- It drives a robot's wrist joint and is also the joint's pivot pin.
- Distances run outward from the wrist's mid-plane, along the tilt axis (mm).
- Driven part: a flat face at 46, with four M8 threads on a 28 circle and two 6 mm dowel holes on a 32 circle.
- On the pivot: a seal sleeve, 45 bore, at 46–64; a 0.5 shim; a crossed roller bearing, 45 bore and 10 wide, at 64.5–74.5. The bearing's ring can't be backed up while this part goes in.
- The housing's boss, 94 across, ends at 81.
- Driving bevel pinion: module 3, 12 straight teeth, shift +0.35, 23 wide, its axis at 69 and square to this one.
- Room: 151 across, with a cover's bore of 148 from 91.5 outward.
- 200 N·m rated, 350 N·m peak; oil bath.
- Two a robot, 3,000 a year; bevel teeth are cut on a mill.

A 49-tooth wheel gives a reduction of 4.08 and measures 148 mm at its widest. Its teeth carry 350/0.0623 = 5.6 kN at the peak, so it is 16MnCr5, turned, milled with a ball cutter, case-hardened and lapped with its pinion.

Since the bearing can't be backed up, nothing may be pressed on. The hub is ground about 0.015 mm under 45 mm and slides in by hand. Its shoulder at 74.5 mm then nips ring, shim and sleeve as the four M8 screws are tightened.

The screws are of class 12.9, as 8.8 would yield at 23 kN. At 27 kN each and a friction of 0.1, those screws hold about 150 N·m. Two 6 mm dowels take the rest of the peak.

A ring is turned out of the toothed side, from 54 to 102 mm across and down to 86 mm. It lets the cutter leave the teeth, and clears the boss by 5 mm; without it the face would stand at 80.2 mm and rub. The screw heads sink into a 44 mm recess in the back.

The model, in CadQuery:

```python
"""Crown wheel."""

import math
import cadquery as cq


class Gear:
    def __init__(self, module, teeth, shift=0, mate=0, face=0, backlash=0.06, pressure=20):
        self.module = module
        self.teeth = teeth
        self.shift = shift
        self.mate = mate  # teeth of the other wheel, on a bevel gear
        self.face = face
        self.backlash = backlash  # off this gear's teeth; a mesh has twice that, for centre errors, run-out and the quench
        self.pressure = pressure

    @property
    def r(self):
        return self.module * self.teeth / 2

    @property
    def cone(self):
        return math.atan2(self.teeth, self.mate)

    @property
    def cone_length(self):
        return self.r / math.sin(self.cone)


def half_section(corners, edge=0.5):
    """(radius, z) round the half section of a turned piece, its square outer edges chamfered as lead-ins."""
    corners = [cq.Vector(r, z, 0) for r, z in corners]
    points = []
    for before, here, after in zip(corners[-1:] + corners[:-1], corners, corners[1:] + corners[:1]):
        a, b = (here - before).normalized(), (after - here).normalized()
        points += [here - a * edge, here + b * edge] if a.cross(b).z > 0.999 else [here]
    return [(round(p.x, 4), round(p.y, 4)) for p in points]


SLIDE = 0.015  # mean play of a g5 shaft in a ring that is nipped by its faces
SHIM = 0.5  # each is picked from a set when its bearing or its mesh is adjusted
LAPPED = 0.01  # the backlash off each bevel gear; they are lapped in pairs and shimmed
SUN, SIDE_WHEEL = Gear(2, 30), Gear(2, 39)
CROWN = Gear(3, 49, -0.35, 12, 23, LAPPED)
SIDE_Y = SUN.r + SIDE_WHEEL.r


def on_cone(gear, scale, height):
    """(diameter, z from the apex) of a point of a bevel gear, so many modules above its pitch cone; scale 1 is the heel."""
    s, n = gear.cone_length * scale, (height + gear.shift) * gear.module * scale
    return round(2 * (s * math.sin(gear.cone) + n * math.cos(gear.cone)), 2), round(s * math.cos(gear.cone) - n * math.sin(gear.cone), 2)


def toe(gear):
    return 1 - gear.face / gear.cone_length


TRUNNION_Y = 46
CHEEK_SEAT_Y = 64
CROWN_SEAT = 86
CROWN_BACK = 100
CHEEK_BEARING_W = 10
CHEEK_SHIM_Y = CHEEK_SEAT_Y + SHIM + CHEEK_BEARING_W
CROWN_RIM = [(d, SIDE_Y + z) for d, z in (on_cone(CROWN, toe(CROWN), 1), on_cone(CROWN, 1, 1))]
CROWN_RELIEF = (54, CROWN_RIM[0][0] - 1, SIDE_Y + 17)  # lets the cutter out at the teeth's toes: inner and outer diameter, floor
CROWN_HUB = 45


def half_tooth(gear, teeth, radius):
    """Half the angle that an involute tooth takes at a radius."""
    pressure = math.radians(gear.pressure)
    there = math.acos(min(1, gear.module * teeth / 2 * math.cos(pressure) / radius))
    return (math.pi / 2 + 2 * gear.shift * math.tan(pressure) - gear.backlash / gear.module) / teeth + math.tan(pressure) - pressure - math.tan(there) + there


def bevel_flank(gear):
    """(half width, height over the pitch cone) of a bevel gear's gap at its heel, from the root up: the involute of the back cone."""
    teeth = gear.teeth / math.cos(gear.cone)
    pitch_r, points = gear.module * teeth / 2, []
    for height in (-0.85, -0.6, -0.3, 0.1, 0.55, 1.05):
        radius = pitch_r + (height + gear.shift) * gear.module
        angle = math.pi / teeth - half_tooth(gear, teeth, radius)
        points.append((radius * math.sin(angle), radius * math.cos(angle) - pitch_r))
    return [(0, (gear.shift - 1.2) * gear.module), *points]


def bevel(gear, apex=0, heel=1.03):
    """The gaps of a straight bevel gear, the first one on +x."""
    sin, cos = math.sin(gear.cone), math.cos(gear.cone)
    wires = []
    for scale in (toe(gear) - 0.04, heel):
        s = gear.cone_length * scale
        # across the gap is x, up from the pitch cone is y
        back = cq.Plane(origin=(s * sin, 0, apex + s * cos), xDir=(0, 1, 0), normal=(-sin, 0, -cos))
        root, *left = [(t * scale, h * scale) for t, h in bevel_flank(gear)]
        right = [(-t, h) for t, h in left]
        over = (0, (1.3 + gear.shift) * gear.module * scale)
        wires.append(
            cq.Workplane(back)
            .spline(left)
            .threePointArc(over, right[-1])
            .spline(right[-2::-1], includeCurrent=True)
            .threePointArc(root, left[0])
            .wire()
            .val()
        )
    gap = cq.Solid.makeLoft(wires, True)
    gaps = [gap.rotate((0, 0, 0), (0, 0, 1), k * 360 / gear.teeth) for k in range(gear.teeth)]
    return cq.Workplane("XY").newObject(gaps)


hub_r = (CROWN_HUB - SLIDE) / 2
section = half_section([
    (hub_r, TRUNNION_Y),
    (hub_r, CHEEK_SHIM_Y),
    (52 / 2, CHEEK_SHIM_Y),
    (52 / 2, CROWN_RIM[0][1]),
    *[(d / 2, z) for d, z in CROWN_RIM],
    (141 / 2, CROWN_BACK),
    (44 / 2, CROWN_BACK),
    (44 / 2, CROWN_SEAT),
    (10 / 2, CROWN_SEAT),
    (10 / 2, TRUNNION_Y),
])
wheel = cq.Workplane("XZ").polyline(section).close().revolve(360, (0, 0, 0), (0, 1, 0))

inner, outer, floor = CROWN_RELIEF
relief = cq.Workplane("XY", origin=(0, 0, 70)).circle(outer / 2).circle(inner / 2).extrude(floor - 70)

# clearance holes for four M8 bolts
bolt_holes = (
    cq.Workplane("XY", origin=(0, 0, TRUNNION_Y - 1))
    .polarArray(28 / 2, 45, 360, 4)
    .circle(9 / 2)
    .extrude(CROWN_SEAT - TRUNNION_Y + 2)
)

# a 6 mm dowel hole, reamed 9 deep in a 5.8 mm pilot
dowel_hole = (
    cq.Workplane("XZ", origin=(0, 0, TRUNNION_Y))
    .polyline([(0, -1), (3, -1), (3, 9), (2.9, 9), (2.9, 10), (0, 10 + 0.6 * 2.9)])
    .close()
    .revolve(360, (0, 0, 0), (0, 1, 0))
)

result = (
    wheel.cut(relief)
    .cut(bolt_holes)
    .cut(dowel_hole.translate((32 / 2, 0, 0)))
    .cut(dowel_hole.translate((-32 / 2, 0, 0)))
    .cut(bevel(CROWN, SIDE_Y))
)
```
